The upper skin of a drone's left wing is polycarbonate only 0.7 mm thick. Between the leading edge and the main spar it needs a stiffener on its inside, from the boom to the tip.

Dimensions in mm; x forward from the root's leading edge, y outboard from the aircraft's centre line (the wing's root is at y 213):
- The bay runs from a rib face at y 702 to one at y 1773.5.
- The section is NACA 4414. Its chord is 396 at the inner end and 305 at the outer, with a straight trailing edge at x -438.
- The spar's cap has its front edge at x -194 inboard and x -249 outboard.
- Three ribs between the ends bear on the stiffener.
- At 3 g the skin sees about 1.1 kPa.
- Sun and 40 °C air; as light as possible.
- 30 a year.

A flat strip of this skin, 100 mm wide, hinged along its edges and held by its bending stiffness alone, would bulge by about 20 mm under 1.1 kPa. Thicker sheet would cure that, but at far more weight. Rigid PET foam of 150 kg/m³, 3 mm thick, makes the skin about 15 times as stiff, by estimate, for some 45 g.

The foam is cut flat by laser, then warmed and bent to the curve, because the upper face is too round for a flat sheet. It is bonded to the skin all over.

It starts 0.6 mm from the spar's cap and ends at 12% of the chord. Ahead of that the skin is tightly curved and stiffens itself. That makes the core 104 mm wide inboard and 79 mm outboard. It runs as one piece for 1,071 mm, with 0.15 mm of room at each end rib.

The part in CadQuery (millimetres):

```python
"""Left outer nose core."""

import math
import cadquery as cq

BOND = 0.12
WING_WALL = 0.7
THIN_PLY = 3
BOOM_RIB = 18
ROOT_Y = 213
ROOT_CHORD = 438
TIP_CHORD = 302
TIP_Y = 1806
WING_FOIL = (0.14, 0.04)
CAMBER_AT = 0.4
EDGE = 0.9
SPAR_AT = 0.4
CAP = (12, 2)
REAR_SPAR_X = -350.7
WING_RIBS = (1075, 1360, 1775)
CORE = 3
CORE_GAP = 0.6
CORE_NOSE = {1: 0.12, -1: 0.15}
BOOM_Y = 693


def spread(a, b, count):
    return [a + (b - a) * k / (count - 1) for k in range(count)]


def crossing(poles, x):
    """The first point at x on the smooth curve that runs from the first corner of a polygon to the last and touches the middle of each side between."""
    ends = [poles[0], *((a + b) * 0.5 for a, b in zip(poles[1:-2], poles[2:-1])), poles[-1]]
    for a, p, b in zip(ends, poles[1:], ends[1:]):
        u, v, w = (q.x - x for q in (a, p, b))
        if u * w <= 0:
            t, step = 0.5, 0.25
            for _ in range(20):
                t += math.copysign(step, u * (u * (1 - t) ** 2 + 2 * v * t * (1 - t) + w * t * t))
                step /= 2
            return a * (1 - t) ** 2 + p * (2 * t * (1 - t)) + b * (t * t)


def moved_in(poles, axis, depth):
    """The polygon with each side moved inward by depth(corner, normal)."""
    normals = [cq.Vector(axis).cross(b - a).normalized() for a, b in zip(poles, poles[1:])]
    return [
        p + (m * depth(k, m) + n * depth(k, n)) * (1 / (1 + m.dot(n)))
        for k, (p, m, n) in enumerate(zip(poles, [normals[0], *normals], [*normals, normals[-1]]))
    ]


def foil(aft, chord, side, shape):
    """Height of a NACA four-digit section above (side 1) or below (side -1) its chord."""
    s, (thickness, camber) = aft / chord, shape
    half = 5 * thickness * (0.2969 * s ** 0.5 - 0.126 * s - 0.3516 * s ** 2 + 0.2843 * s ** 3 - 0.1036 * s ** 4)
    mean = camber * (1 - ((s - CAMBER_AT) / (CAMBER_AT if s < CAMBER_AT else 1 - CAMBER_AT)) ** 2)
    return chord * (half + side * mean) + EDGE * s


def foil_lines(nose, chord, y, side, shape, inset=0):
    """One face of an aerofoil, from just past the parting at its nose to just past its trailing edge."""
    afts = [chord * (1 - math.cos(k * math.pi / 18)) / 2 for k in range(1, 17)] + [0.995 * chord, chord + 6]
    lip = 0.5 * foil(afts[0], chord, 0, shape)
    heights = ((-0.1, -lip - 2), (0, -lip), (0, lip), *((a, foil(a, chord, side, shape)) for a in afts))
    poles = [cq.Vector(nose - a, y, side * h) for a, h in heights]
    return moved_in(poles, (0, -side, 0), lambda k, n: inset)


def chord_at(y):
    return ROOT_CHORD + (TIP_CHORD - ROOT_CHORD) * (y - ROOT_Y) / (TIP_Y - ROOT_Y)


def wing_lines(y, side, inset=0):
    return foil_lines(chord_at(y) - ROOT_CHORD, chord_at(y), y, side, WING_FOIL, inset)


def height(lines, x, y, side, inset=0):
    return crossing(lines(y, side, inset), x).z


def skin_spot(lines, x, y, side, inset=0):
    """The tangent plane of a wing or tail skin, z outward."""
    def at(dx, dy):
        return cq.Vector(x + dx, y + dy, height(lines, x + dx, y + dy, side, inset))

    along = at(1, 0) - at(-1, 0)
    return cq.Plane(at(0, 0), along, along.cross(at(0, 1) - at(0, -1)) * side)


def spar_x(y):
    return chord_at(y) * (1 - SPAR_AT) - ROOT_CHORD


def core_edges(cell, y, side):
    """The rear and the front edge of a core ahead of the main spar (cell 1) or behind it."""
    by_cap = spar_x(y) + cell * (CAP[0] / 2 + CORE_GAP)
    return (by_cap, chord_at(y) * (1 - CORE_NOSE[side]) - ROOT_CHORD) if cell > 0 else (REAR_SPAR_X + THIN_PLY / 2 + CORE_GAP, by_cap)


def core_spot(x, y, side, depth=0):
    """So deep in a core, from the face that is bonded to the skin."""
    return skin_spot(wing_lines, x, y, side, WING_WALL + BOND).toWorldCoords((0, 0, -depth))


OUTER_BAYS = (BOOM_Y + BOOM_RIB / 2 + 0.15, WING_RIBS[2] - THIN_PLY / 2 - 0.15)


def upper_core(cell, bays):
    """Warmed and bent to the skin, and bonded to it all over"""
    def rib(y):
        rows = ([core_spot(x, y, 1, depth) for x in spread(*core_edges(cell, y, 1), 9)] for depth in (0, CORE))
        outer, inner = ([(p.x, p.z) for p in row] for row in rows)
        return (
            cq.Workplane("XZ", origin=(0, y, 0))
            .spline(inner)
            .lineTo(*outer[-1])
            .spline(outer[::-1])
            .close()
            .val()
        )

    return cq.Workplane(obj=cq.Solid.makeLoft([rib(y) for y in spread(*bays, 4)]))


result = upper_core(1, OUTER_BAYS)
```
